- Hangs the right end of a weeding brush on a pivot bolt, so that the brush can be set between 36° and 60° of lean.
- Datum: the M4 screw's axis, on the rear face of the brush's channel; rearward, inboard, and down along the bristles.
- Channel: a U 15 deep, its back 9.5 above the datum.
- Pivot: an M6 bolt, its axis along the channel, 18.5 rearward and 17.5 down.
- A fixed arm stands on the inboard side of this part, its face 17 inboard. A nut on the outboard side clamps the two together.
- Load: 50 N upward at the channel when the robot is lifted by its brush, 32 from the pivot.
- Works in mud. 200 a year.

The screw and the pivot stand square to each other, so the lug is a foot and a web with one bend between them, laser cut from 3 mm 5052-H32 and anodised.

Lifted by the brush, it carries 50 N x 32 mm = 1.6 N m at the pivot. That bends the web on edge at about 10 MPa. The 14 mm high foot lies only 8 mm from the load's line, so 50 N x 8 mm = 0.4 N m twists it, at about 11 MPa of shear.

The foot lies flat on the channel's rear face and reaches 24 mm along it, from the web to past the screw. The web slants rearward and down to an eye of 9 mm radius. Its 6.6 mm hole leaves 5.7 mm of metal around the M6 bolt, and the flat face gives the nut an area to clamp. Friction there holds the lean, so any angle in the range can be set.

CAD program (CadQuery, mm):

```python
"""Right brush lug: a foot on the channel's rear face, and an eye that lies against the arm.
In the bar's frame: its origin is where the bristles are folded, 5 forward of the brief's datum and 4.5 above it; x points outboard, y forward, and z up along the bristles."""

import math
import cadquery as cq

CLEAR = {4: 4.5, 5: 5.5, 6: 6.6}  # clearance holes, ISO 273
HANGER_T = 4
HANGER_SLOT = (-84, -120)  # the arm's highest and lowest setting on the robot; the first is the pivot's height here
ARM_IN = 21
LEAN_Y = -34  # the brush swings about a bolt in each arm: leaned back to 60 degrees, its tips stand 80 higher
BRUSH_LUG_W, BRUSH_LUG_T, BRUSH_LUG_EYE = 14, 3, 9
BAR_Y, BAR_Z, BRUSH_LEAN = -2, -80, 36  # where the bristles are folded
BAR_SCREW_DROP = 4.5
CHANNEL_W = 10
BRUSH = cq.Plane(cq.Location((0, BAR_Y, BAR_Z), (-BRUSH_LEAN, 0, 0)))

LEAN = BRUSH.toLocalCoords(cq.Vector(0, LEAN_Y, HANGER_SLOT[0]))  # the bolt that the brush swings about, in the bar's frame

web, back, low, high = HANGER_T - ARM_IN, -CHANNEL_W / 2, -BAR_SCREW_DROP - BRUSH_LUG_W / 2, -BAR_SCREW_DROP + BRUSH_LUG_W / 2
root, shoulder, eye = (back - 2 * BRUSH_LUG_T - 1, low), (back - 4 * BRUSH_LUG_T, high), (LEAN.y, LEAN.z)


def touch(p, way):
    """Where the line from p touches the eye's rim."""
    dy, dz = p[0] - eye[0], p[1] - eye[1]
    angle = math.atan2(dz, dy) + way * math.acos(BRUSH_LUG_EYE / math.hypot(dy, dz))
    return eye[0] + BRUSH_LUG_EYE * math.cos(angle), eye[1] + BRUSH_LUG_EYE * math.sin(angle)


upper, lower = touch(shoulder, 1), touch(root, -1)

# The lug from the side
side = (
    cq.Workplane("YZ", origin=(-ARM_IN, 0, 0))
    .moveTo(*lower)
    .lineTo(*root)
    .lineTo(back, low)
    .lineTo(back, high)
    .lineTo(*shoulder)
    .lineTo(*upper)
    .threePointArc((eye[0], eye[1] - BRUSH_LUG_EYE), lower)
    .close()
    .extrude(2 * ARM_IN)
    .edges(cq.selectors.NearestToPointSelector((0, *shoulder)))
    .fillet(3)
)

# A bent strip, with an inner radius of its thickness
lug = (
    cq.Workplane("XY", origin=(0, 0, -50))
    .moveTo(BRUSH_LUG_W / 2, back)
    .lineTo(web + 2 * BRUSH_LUG_T, back)
    .tangentArcPoint((web, back - 2 * BRUSH_LUG_T), relative=False)
    .lineTo(web, eye[0] - 2 * BRUSH_LUG_EYE)
    .lineTo(web + BRUSH_LUG_T, eye[0] - 2 * BRUSH_LUG_EYE)
    .lineTo(web + BRUSH_LUG_T, back - 2 * BRUSH_LUG_T)
    .tangentArcPoint((web + 2 * BRUSH_LUG_T, back - BRUSH_LUG_T), relative=False)
    .lineTo(BRUSH_LUG_W / 2, back - BRUSH_LUG_T)
    .close()
    .extrude(100)
    .intersect(side)
    .edges("|Y")
    .edges(">X")
    .fillet(3)
)

screw_hole = cq.Workplane("XZ", origin=(0, back, -BAR_SCREW_DROP)).circle(CLEAR[4] / 2).extrude(BRUSH_LUG_T + 1)
eye_hole = cq.Workplane("YZ", origin=(web, *eye)).circle(CLEAR[6] / 2).extrude(BRUSH_LUG_T + 1)

result = lug.cut(screw_hole).cut(eye_hole)
```
